- Hinge pin at one side of the wrist in a child's prosthetic hand. It joins the forearm shell to the palm and keeps a cover cap on. 100 a year.
- Stack along the pin, from the shell's inner face: shell ear 0 to 4 mm, palm ear 4.4 to 9.4, cap 9.7 to 14.
- Shell ear 7.2 mm in radius, palm ear 8, cap 16 across. Their holes are cut to suit the pin.
- The arm lies against the inner face, so nothing may stand out there. The pin goes in from that side and must not turn in the shell.
- The palm swings 35° on it at each grip, dry, with 85 N along the forearm.
- The cap carries no grip load, and is pushed on by hand.

The 85 N and the snap for the cap ask opposite things of the pin, so they get separate lengths. For the first 7 mm it is solid: 6 mm across, with flats 5 apart and the rounds facing the load. That passes the shell and gives 2.3 mm of bearing in the palm after a lead-in: 85 / (5 × 2.3) = 7.4 MPa.

Beyond that stand two latches, 0.9 mm thick, whose barbs catch 0.35 mm each. Over 6.1 mm up to the barb the strain is 1.5 × 0.9 × 0.35 / 6.1² = 1.3%, seen as the cap goes on. A post 1.9 mm thick between them steadies the cap.

The head is 8 mm across, cut to the same flats and 1.8 long. It sinks into the shell's ear and cannot turn. The pin is printed solid in PLA, lying on a flat, so that the latches bend along the beads. They are 2.6 mm wide, in the middle of the pin's 5 mm height, and so hang 1.2 mm above the bed with one end free: print them on support, and clear it from under them and from the slits before the cap goes on.

CAD program (CadQuery, mm):

```python
"""Wrist pin."""

import cadquery as cq

PLAY = 0.3                   # half of it eases a barb's end, on the inside and at the lead-in
GAP = 0.4                    # overlap of a latch's arm with the solid length
FAR = 100                    # through all
WRIST_STEM = (6, 2.5, 2.5, 8, 1.8)               # shank, under, over, head_d, head_l
PIN_NOSE = 0.5
LATCH_T, BARB_LAND = 0.9, 0.5
SLIT_FILLET, BACK_FILLET = 0.25, 1               # at a latch's root
WRIST_PIN_LENGTH = 14
WRIST_LATCH = (7, 0.9, 0, 0.95, 2.35, 2.75, 0.35, 2.6, 0)    # length, barb, ramp, floor, back, ledge, catch, width, taper


def headed_pin(stem, length):
    """Along +x, lying on a flat: an oblong head and a round shank with a chamfered nose."""
    shank_d, under, over, head_d, head_l = stem
    shank = cq.Workplane("YZ").circle(shank_d / 2).extrude(length).faces(">X").edges().chamfer(PIN_NOSE)
    head = cq.Workplane("YZ").circle(head_d / 2).extrude(head_l)
    flats = cq.Workplane(origin=(0, 0, (over - under) / 2)).box(FAR, FAR, under + over)
    return shank.union(head).intersect(flats)


def latch_arm(latch, end):
    """The arm of a latch on the +y side of a pin that ends at end, with a fillet on both sides of its root."""
    length, barb, _, _, back, _, _, width, taper = latch
    root, tip_x, inner = end - length, end - barb, back - LATCH_T
    heel, nape = (root, inner - taper), (root - SLIT_FILLET, back)
    top = back + 2 * BACK_FILLET
    arm = (
        cq.Workplane()
        .polyline([(root - GAP, 0), (root, 0), heel, (tip_x, inner), (tip_x, back), nape, (nape[0], top), (root - GAP, top)])
        .close()
        .extrude(width / 2, both=True)
    )
    for corner, radius in ((heel, SLIT_FILLET), (nape, BACK_FILLET)):
        arm = arm.edges(cq.selectors.NearestToPointSelector((*corner, 0))).fillet(radius)
    return arm


def latch_barb(latch, end):
    """Its barb: a lead-in, a land and the catching face, rounded to pass the bores."""
    _, barb_l, ramp, _, back, ledge, catch, width, _ = latch
    face, inner, crest = end - barb_l, back - LATCH_T, ledge + catch
    barb = (
        cq.Workplane()
        .polyline([(face, inner), (end, inner + PLAY / 2), (end, ledge - PLAY / 2), (face + BARB_LAND, crest + 0.01), (face, crest + 0.01), (face - ramp, back)])
        .close()
        .extrude(width / 2, both=True)
    )
    return barb.intersect(cq.Workplane("YZ", origin=(0, catch, 0)).circle(ledge).extrude(FAR))


def both_sides(part):
    """The part and its copy half a turn about the pin's axis."""
    return part, part.rotate((0, 0, 0), (1, 0, 0), 180)


stem, length, latch = WRIST_STEM, WRIST_PIN_LENGTH, WRIST_LATCH
shank, _, _, head_d, _ = stem
latch_length, _, _, floor, *_ = latch

# the solid journal, and the post beyond it
pin = cq.Workplane().box(length, head_d + 1, 2 * shank, centered=(False, True, True))
notch = (
    cq.Workplane()
    .box(FAR, FAR, FAR, centered=(False, False, True))
    .edges("|Z")
    .fillet(SLIT_FILLET)
    .translate((length - latch_length, floor, 0))
)
for side in both_sides(notch):
    pin = pin.cut(side)

for arm in both_sides(latch_arm(latch, length)):
    pin = pin.union(arm)
pin = pin.intersect(headed_pin(stem, length))
for barb in both_sides(latch_barb(latch, length)):
    pin = pin.union(barb)

result = pin
```
